Inside a servo gearbox this pinion turns on a fixed 1.98 mm steel pin, at up to 960 rpm in grease, and passes 0.15 N m from the wheel fixed to it to the next wheel. Taking z = 0 at its lower end, thrust faces lie at −0.1 and 6.1 mm; its own wheel has a 1.4 mm web between z = 0.1 and 1.5, which can be broached to any section; and the driven wheel, 47 teeth of module 0.3, 20°, shift −0.3, lies 9 mm away between z = 3.5 and 5.7. The tooth force reaches 80 N at stall, with shocks, and the yearly need is 30,000.

The 9 mm centres and the 47-tooth wheel leave 13 teeth, shifted by +0.3. With a form factor of 0.3, stall bends them at 80 × cos 20° / (2.2 × 0.3 × 0.3) = 380 MPa, and each tooth works 3.6 times as often as the wheel's. So the pinion is 16MnCr5, hobbed and case-hardened.

It is 6 mm long and fills the space between the thrust faces with 0.1 mm at each end. The long bore also keeps the wheel from tilting.

Over the lowest 1.5 mm the teeth are turned down from 4.68 to 4.1 mm. This toothed stub presses into the web and carries the torque on its flanks, and the step above it is the wheel's stop. A 0.3 mm chamfer starts the press.

The bore is 2.00 mm, for 0.02 mm of running clearance, and leaves 0.66 mm of steel under the tooth roots.

The part in CadQuery (millimetres):

```python
"""Second pinion."""

from math import acos, cos, pi, radians, sin, tan
import cadquery as cq

lead_in = 0.3
pressure_angle = 20
module, teeth, shift, backlash = 0.3, 13, 0.3, 0.015
tip_d = module * (teeth + 2 + 2 * shift)
root_d = tip_d - 4.5 * module
stub_d, stub_length = 4.1, 1.5
pinion_2_l = 6
gear_bore = 2


def polar(r, angle):
    return r * cos(angle), r * sin(angle)


def half_tooth(r):
    """Half the angle that an involute tooth takes up at radius r."""
    alpha, pitch_r = radians(pressure_angle), module * teeth / 2
    thickness = module * (pi / 2 + 2 * shift * tan(alpha)) - backlash
    here = acos(min(1, pitch_r * cos(alpha) / r))
    return thickness / (2 * pitch_r) + tan(alpha) - alpha - tan(here) + here


def toothed():
    """The outline of a gear, with a tooth on +x."""
    tip_r, root_r = tip_d / 2, root_d / 2
    base_r = module * teeth / 2 * cos(radians(pressure_angle))
    radii, pitch = (base_r, (base_r + tip_r) / 2, tip_r), 2 * pi / teeth
    foot = half_tooth(base_r)
    outline = cq.Workplane("XY").moveTo(*polar(root_r, -foot))
    for k in range(teeth):
        rise, fall = [[polar(r, k * pitch + side * half_tooth(r)) for r in radii] for side in (-1, 1)]
        floor = [polar(root_r, k * pitch + a) for a in (foot, pitch / 2, pitch - foot)]
        outline = (
            outline.lineTo(*rise[0])
            .threePointArc(rise[1], rise[2])
            .threePointArc(polar(tip_r, k * pitch), fall[2])
            .threePointArc(fall[1], fall[0])
            .lineTo(*floor[0])
            .threePointArc(floor[1], floor[2])
        )
    return outline.close()


def half_section(*points):
    """(radius, height) points of a turned piece."""
    return cq.Workplane("XZ").polyline(points).close()


length = pinion_2_l

r = stub_d / 2
turned = half_section(
    (gear_bore / 2, 0),
    (r - lead_in, 0),
    (r, lead_in),
    (r, stub_length),
    (tip_d, stub_length),
    (tip_d, length),
    (gear_bore / 2, length),
).revolve(360, (0, 0, 0), (0, 1, 0))

result = toothed().extrude(length).intersect(turned)
```
